- Padding for a stool seat: a ring round a loose cushion, rising at the rear into a low back.
- Datum: centre of the seat board's underside; x to the back, z up.
- Board: disc of 352 mm, 12 mm thick; the padding is glued to it.
- Cushion: 282 mm across at the board, bulging to 306 mm at z = 34, with its crown at z = 73. The back must clearly overtop it.
- Back frame inside: 8 mm steel rod on feet at (114, ±118) and (155.5, ±52), with its top bar at z = 97 between (219, ±63). It must not be felt.
- Seat width, with a 1 mm cover: 340 to 420 mm.
- Load: 300 N backward at the top bar.
- The cover is stretched over it, so no sharp edges.
- 50,000 a year.

The frame takes the force and the foam only has to hide it, so I pour polyurethane of 50 kg/m³ round the welded frame in a closed mould. That bonds the two without a slit or a glue line.

In front the ring runs from radius 146 to 189.5, which gives 381 mm with its cover. It rises to z = 33 and hangs 13 mm below the board's underside, hiding the board's edge. A step in the section fits over that edge and centres the ring.

Over the rear 130° the section grows smoothly. In the middle the crest reaches z = 134, 33 mm above the top of the rod, and the outside reaches radius 253. The inner face leans outward as it climbs, which makes room for the sitter's hips. But a face that leans from the board up doesn't hide the rod that rises from the feet at (114, ±118): only 6 mm of foam would cover the steel at z = 35 and 9 mm at z = 48, and the hips would feel it. So the face first stands upright at radius 154, up to z = 60 in the middle and z = 34 over those feet, where the crest is lower, and leans only above that. This leaves about 15 mm or more on the rod from z = 46 up; lower down, where it is 6 mm at the least, the cushion stands in front of it. The cushion also sets the radius: with its 1 mm cover the face just meets it at z = 34. The cover's designer is asked to cut the back's inner panel to this face.

The noses are round, 17 mm deep in front and 26 mm at the back, so the cover lies smooth. The mould parts along the widest line, so both halves draw freely.

The part in CadQuery (millimetres):

```python
"""Rim foam."""

from math import cos, radians, sin
import cadquery as cq

INCH = 25.4
LOW_HEIGHT = 21 * INCH
SEAT_DEPTH = 17.5 * INCH
SEAT_WIDTH = 15 * INCH
STROKE = 140
SEAT_Z = 548
SEAT_TILT = 2.5
BOARD_D = 352
BOARD_T = 12
SKIN = 1
RIM_R = SEAT_WIDTH / 2 - SKIN
RIM_TOP, RIM_WAIST, RIM_BOTTOM, RIM_HEEL, WELL_R = 33, 14, -13, 181, 146
RIM_NOSE, BACK_NOSE, BACK_HALF, BACK_RECESS = 17, 26, 65, 8
BACK_LEAN = SEAT_DEPTH - SEAT_WIDTH
BACK_RISE = LOW_HEIGHT + STROKE - SEAT_Z - RIM_TOP - SKIN + (RIM_R + BACK_LEAN - BACK_NOSE) * sin(radians(SEAT_TILT))
BACK_STATIONS = [BACK_HALF * k / 9 for k in range(-9, 10)]
HOOP_D, HOOP_BEND_R, HOOP_FOOT_R, HOOP_FOOT_ANGLE, HOOP_KNEE = 8, 12, 164, 46, 32
HOOP_CORNER, STAY_Y = (228, 16, 97), 52  # radius, angle, height
FOOT_WASHER_D = 15
FOOT_WASHER_T = 1.2


def polar(r, angle, z=0):
    return cq.Vector(r * cos(radians(angle)), r * sin(radians(angle)), z)


STAY_X = (HOOP_FOOT_R ** 2 - STAY_Y ** 2) ** 0.5
HOOP_FEET = [
    polar(HOOP_FOOT_R, -HOOP_FOOT_ANGLE),
    cq.Vector(STAY_X, -STAY_Y, 0),
    cq.Vector(STAY_X, STAY_Y, 0),
    polar(HOOP_FOOT_R, HOOP_FOOT_ANGLE),
]


def bent_rod(corners, d, radius):
    """A rod that rises from its first corner."""
    path = cq.Wire.makePolygon(corners).fillet(radius)
    return cq.Workplane("XY", origin=corners[0].toTuple()).circle(d / 2).sweep(path)


FRAME_Z = BOARD_T + FOOT_WASHER_T
HOOP_SIDE = [(HOOP_FOOT_R, HOOP_FOOT_ANGLE, FRAME_Z), (HOOP_FOOT_R, HOOP_FOOT_ANGLE, HOOP_KNEE), HOOP_CORNER]
HOOP_PATH = [polar(r, -a, z) for r, a, z in HOOP_SIDE] + [polar(*p) for p in reversed(HOOP_SIDE)]
HOOP_TOP = (HOOP_PATH[2] + HOOP_PATH[3]) * 0.5
STAY_PATH = [cq.Vector(STAY_X, 0, FRAME_Z), cq.Vector(STAY_X, 0, HOOP_KNEE), HOOP_TOP]


def back_frame():
    """Hoop, stays and foot washers as they stand in the foam."""
    stay = bent_rod(STAY_PATH, HOOP_D - 0.02, HOOP_BEND_R)
    washers = (
        cq.Workplane("XY", origin=(0, 0, BOARD_T))
        .pushPoints([(p.x, p.y) for p in HOOP_FEET])
        .circle(FOOT_WASHER_D / 2)
        .extrude(FOOT_WASHER_T)
    )
    return (
        bent_rod(HOOP_PATH, HOOP_D, HOOP_BEND_R)
        .union(stay.translate((0, -STAY_Y, 0)))
        .union(stay.translate((0, STAY_Y, 0)))
        .union(washers)
    )


def curves(*rows):
    return [cq.Edge.makeBezier([cq.Vector(*p) for p in row]) for row in rows]


def rim_curves(angle):
    """The padding's (r, z) outline at an angle from the back's middle: inner face, nose, outer face."""
    u = abs(angle) / BACK_HALF
    full = 1 - u ** 4
    out, rise, nose = BACK_LEAN * full, BACK_RISE * (1 - u ** 2.2), RIM_NOSE + (BACK_NOSE - RIM_NOSE) * full
    well = WELL_R + BACK_RECESS * (1 - u ** 8)  # widens early, to clear the cushion
    foot = (well, BOARD_T + 4 + 0.44 * full * rise)  # of the lean: below it the face stands upright and covers the frame
    crest, seam, heel = (RIM_R + out - nose, RIM_TOP + rise), (RIM_R + out, RIM_WAIST + rise), (RIM_HEEL + 0.35 * out, RIM_BOTTOM)
    return curves([foot, (well, foot[1] + 11 + 0.2 * rise), (crest[0] - 15 - 0.3 * out, crest[1]), crest],
                  [crest, (crest[0] + 0.55 * nose, crest[1]), (seam[0], seam[1] + 10), seam],
                  [seam, (seam[0], seam[1] - 13 - 0.15 * rise), (heel[0] + 7 + 0.2 * out, RIM_BOTTOM), heel])


def forth(edge, count=7):
    """The spline through evenly spaced points of an edge."""
    points = [edge.startPoint(), *[edge.positionAt(k / count) for k in range(1, count)], edge.endPoint()]
    pace = edge.Length() / count
    return cq.Edge.makeSpline(
        points,
        tangents=[edge.tangentAt(0) * pace, edge.tangentAt(1) * pace],
        parameters=list(range(count + 1)),
        scale=False,
    )


def radial(angle):
    return cq.Plane((0, 0, 0), polar(1, angle), polar(1, angle - 90))


def section(angle):
    """The foam's closed outline, standing at an angle from the back's middle."""
    padding = [forth(e) for e in rim_curves(angle)]
    foot, heel = padding[0].startPoint(), padding[-1].endPoint()
    board_step = cq.Wire.makePolygon([
        heel,
        cq.Vector(BOARD_D / 2, 0, 0),
        cq.Vector(BOARD_D / 2, BOARD_T, 0),
        cq.Vector(foot.x, BOARD_T, 0),
        foot,
    ])
    return cq.Wire.assembleEdges(padding + board_step.Edges()).moved(cq.Location(radial(angle)))


# lofted round the back
back = cq.Workplane(obj=cq.Solid.makeLoft([section(a) for a in BACK_STATIONS]))

# revolved round the front
rim = (
    cq.Workplane(radial(BACK_HALF))
    .add(section(BACK_HALF))
    .toPending()
    .revolve(360 - 2 * BACK_HALF, (0, 0, 0), (0, 1, 0))
)

result = back.union(rim).cut(back_frame())
```
